Over each pole of a 690 V air circuit breaker that interrupts 50 kA at that voltage and 80 kA at 400 V, a housing holds the steel plates that split the arc, insulates them from each other and withstands the hot gas rising through it. Measured from the centre of the cell's mouth in the case top, which is 82 mm wide and 111 mm long with M5 inserts at ±25 mm across and ±61.5 mm lengthways, fifteen plates 2 mm thick and 72.4 mm wide stand at 5.5 mm pitch, from 43.5 mm in front to 33.5 mm behind, and from 59 mm below the case top to the lid 4 mm above it. A 60 mm wide arc runner rises 40.5 to 42.5 mm behind the centre, the contact fingers reach up to 67 mm below the case top, and the next pole is 95 mm away; 9,000 a year.

This is an insulating rack for fifteen hot steel plates. It is compression-moulded in BMC, a glass-filled polyester that does not melt in the arc's heat as a thermoplastic would. All openings run vertically, so the mould needs no slides and the plates drop in from above.

The plates' slots are 3.4 mm wide at the top and taper to 2.3 mm at the foot: easy to enter, yet the plates end with only 0.3 mm of play. They stop 7 mm above the housing's lower edge, so the plates stand on ledges. The side walls are 7 mm thick because the slots take 3.5 mm of them.

The middle is open from top to bottom, 67 x 100 mm at the top, which lets the arc in and leaves room for the runner behind the last plate. A 4 mm flange, 88 x 134 mm, hangs the body in the cell. It has four 5.5 mm screw holes and stays 7 mm clear of the next pole's.

CAD program (CadQuery, mm):

```python
"""Chute housing. X runs across, Y to the back and Z up; the centre of the cell's mouth in the case top is at (0, 217.5, 352)."""

import cadquery as cq

DRAFT, LEAST_DRAFT = 1, 0.5
CLEAR = {3: 3.4, 4: 4.5, 5: 5.5, 6: 6.6, 8: 9, 10: 11}  # clearance holes
CASE_FRONT = 150
CASE_BACK = 285
CASE_Z = (52, 352)
CASE_WALL = 12
CHUTE_FOOT = 286
CHUTE_FLANGE = 4
CHUTE_TOP = CASE_Z[1] + CHUTE_FLANGE
SPLITTERS = 14
SPLITTER_PITCH = 5.5
SPLITTER_T = 2
SPLITTER_FOOT = 293
FRONT_RUNNER_Y = 174
SPLITTER_YS = [FRONT_RUNNER_Y + (k + 1) * SPLITTER_PITCH for k in range(SPLITTERS)]
LID_SCREWS = [(x, y) for x in (-25, 25) for y in (CASE_FRONT + 6, CASE_BACK - 6)]


def rect(u0, u1, v0, v1, r):
    return (
        cq.Sketch()
        .push([((u0 + u1) / 2, (v0 + v1) / 2)])
        .rect(u1 - u0, v1 - v0)
        .reset()
        .vertices()
        .fillet(r)
    )


def make_chute_housing():
    front, back, top = CASE_FRONT + CASE_WALL + 0.5, CASE_BACK - CASE_WALL - 0.5, CHUTE_TOP
    under_flange = cq.Workplane("XY", origin=(0, 0, CASE_Z[1]))
    on_top = cq.Workplane("XY", origin=(0, 0, top))

    flange = under_flange.placeSketch(
        rect(-44, 44, CASE_FRONT + 0.5, CASE_BACK - 0.5, 3)
    ).extrude(CHUTE_FLANGE, taper=DRAFT)
    body = under_flange.placeSketch(
        rect(-40.5, 40.5, front, back, 3)
    ).extrude(CHUTE_FOOT - CASE_Z[1], taper=LEAST_DRAFT)
    chute = on_top.placeSketch(
        rect(-33.5, 33.5, front + 5, back - 5, 2)
    ).extrude(CHUTE_FOOT - top, taper=LEAST_DRAFT)
    slots = (
        on_top.pushPoints([(0, y) for y in (FRONT_RUNNER_Y, *SPLITTER_YS)])
        .rect(74, SPLITTER_T + 1.4)
        .extrude(SPLITTER_FOOT - top, taper=LEAST_DRAFT)
    )
    screws = on_top.pushPoints(LID_SCREWS).circle(CLEAR[5] / 2).extrude(-CHUTE_FLANGE)

    return flange.union(body).cut(chute).cut(slots).cut(screws)


result = make_chute_housing()
```
